A large formed plastic tub hangs under a vehicle's conveyor deck. Four of these pieces connect it to the deck's frame.

- Above: a 3 mm stainless foot with an 8.4 mm hole. Its underside is 20 mm above the tub's floor.
- Below: the tub's ABS floor, nominally 3 mm thick, with a 12 mm hole.
- An M6 screw with a 24 mm washer comes from below.
- The four points form a rectangle of 600 × 580 mm. The tub grows about 1.3 mm more than the frame between 10 and 40 °C, and its holes are not exact. It must be free to shift 2 mm each way, even with the screws tight.
- One point may carry 100 N.
- The post stays on the frame when the tub is taken off.
- Dripping water. 160 a year.

A tight screw normally clamps what lies under it, and here the plastic must stay free. So the post ends in a nose, 8 mm in diameter, that passes through the tub's 12 mm hole. It is 3.5 mm long, 0.5 mm more than the floor's thickness. The screw pulls its washer against the nose, and the tub can shift 2 mm each way between washer and shoulder.

The shoulder is 18 mm wide and overlaps the hole even when the tub has shifted. The body is 20 mm long, the whole gap to the frame. At its upper end a spigot, 8 × 3 mm, sits in the foot's hole and centres the post for welding, so it stays when the tub comes off.

I turn it from bright stainless 304 bar, which welds to the foot and does not rust. The M6 thread starts in the nose and is blind, so no water runs through.

CAD program (build123d, mm):

```python
"""Tub post. Its nose takes the screw's pull, so that the tub can shift and grow by 2 each way; z = 0 lies on the tub's floor."""

from build123d import *

WALL = 3
SHEET_T = 3
TUB_NOSE = 8
TUB_POST_D = 18
TUB_NOSE_L = WALL + 0.5
TUB_POST = 20


def polygon_of(points, radius=0):
    with BuildSketch() as sketch:
        with BuildLine():
            Polyline(*points, close=True)
        make_face()
        if radius:
            fillet(sketch.vertices(), radius)
    return sketch.sketch


def turned(*points, mode=Mode.ADD):
    """Revolves a half section of (diameter, z) points about Z."""
    revolve(Plane.XZ * polygon_of([(d / 2, z) for d, z in points]), Axis.Z, mode=mode)


with BuildPart() as post:
    turned((6, -TUB_NOSE_L), (TUB_NOSE, -TUB_NOSE_L), (TUB_NOSE, 0), (TUB_POST_D, 0), (TUB_POST_D, TUB_POST), (TUB_NOSE, TUB_POST), (TUB_NOSE, TUB_POST + SHEET_T),
           (0, TUB_POST + SHEET_T), (0, 14), (5, 14), (5, 10), (6, 10))

result = post.part
```
